Six wires leave a motor's housing through one slot, and water mustn't follow them in (IP55). The slot has round ends and measures 12 × 3 mm; 5 mm below the outer face it narrows by 0.25 mm all round. Along the slot, from its middle, two wires of 1.1 mm lie at −4.6 and −3 mm, and four of 1.4 mm at −1.25, 0.65, 2.55 and 4.45 mm. The wires are threaded by hand before the seal goes in from outside, the housing gets hot, and 20,000 seals are used a year.

Sealing round six wires at once takes a soft block with a hole for each. Silicone stays elastic in the heat, and it is pressed in a mould whose pins form the holes.

The block is 12.4 × 3.4 mm, 0.4 mm over the slot each way, so the slot squeezes its width by about 12 %. It is 5 mm long: it rests on the slot's shoulder, which stops it from being pushed through, and unsqueezed it would end flush with the outer face. But silicone gives way without losing volume: the block's section, less its holes, is 33 mm², and the wires leave only 26 mm² of the slot. The 5 mm therefore grow to about 6.3 mm, and up to 1.3 mm bulges out of the slot, mostly outward; whatever covers the slot must leave room for that.

The holes are 0.1 mm under their wires, 1.0 and 1.3 mm. With the slot's squeeze on top, each wire is gripped, yet can still be threaded by hand. All webs between the holes come out at 0.6 mm.

A 0.2 mm bevel round the inner end brings it down to the slot's size, so the seal starts in without curling.

The part in build123d (millimetres):

```python
"""Slot seal."""

from build123d import *

WIRE_SLOT_L = 12
WIRE_SLOT_W = 3
SLOT_SEAL_L = 5
SLOT_SEAL_PRESS = 0.4
SLOT_SEAL_GRIP = 0.1
SLOT_PLACES = {"brake +": -4.6, "brake -": -3, "U": -1.25, "V": 0.65, "W": 2.55, "earth": 4.45}  # where the wires lie along the slot
PHASE_D = 1.4
BRAKE_WIRE_D = 1.1

# squeezed in the housing's slot, this grommet seals and grips each wire; its outer end lies on z = 0
with BuildPart() as seal:
    with BuildSketch():
        SlotOverall(WIRE_SLOT_L + SLOT_SEAL_PRESS, WIRE_SLOT_W + SLOT_SEAL_PRESS)
    extrude(amount=-SLOT_SEAL_L)
    chamfer(seal.faces().sort_by(Axis.Z)[0].edges(), SLOT_SEAL_PRESS / 2)
    for name, x in SLOT_PLACES.items():
        with Locations((x, 0)):
            Hole(((BRAKE_WIRE_D if "brake" in name else PHASE_D) - SLOT_SEAL_GRIP) / 2)

result = seal.part
```
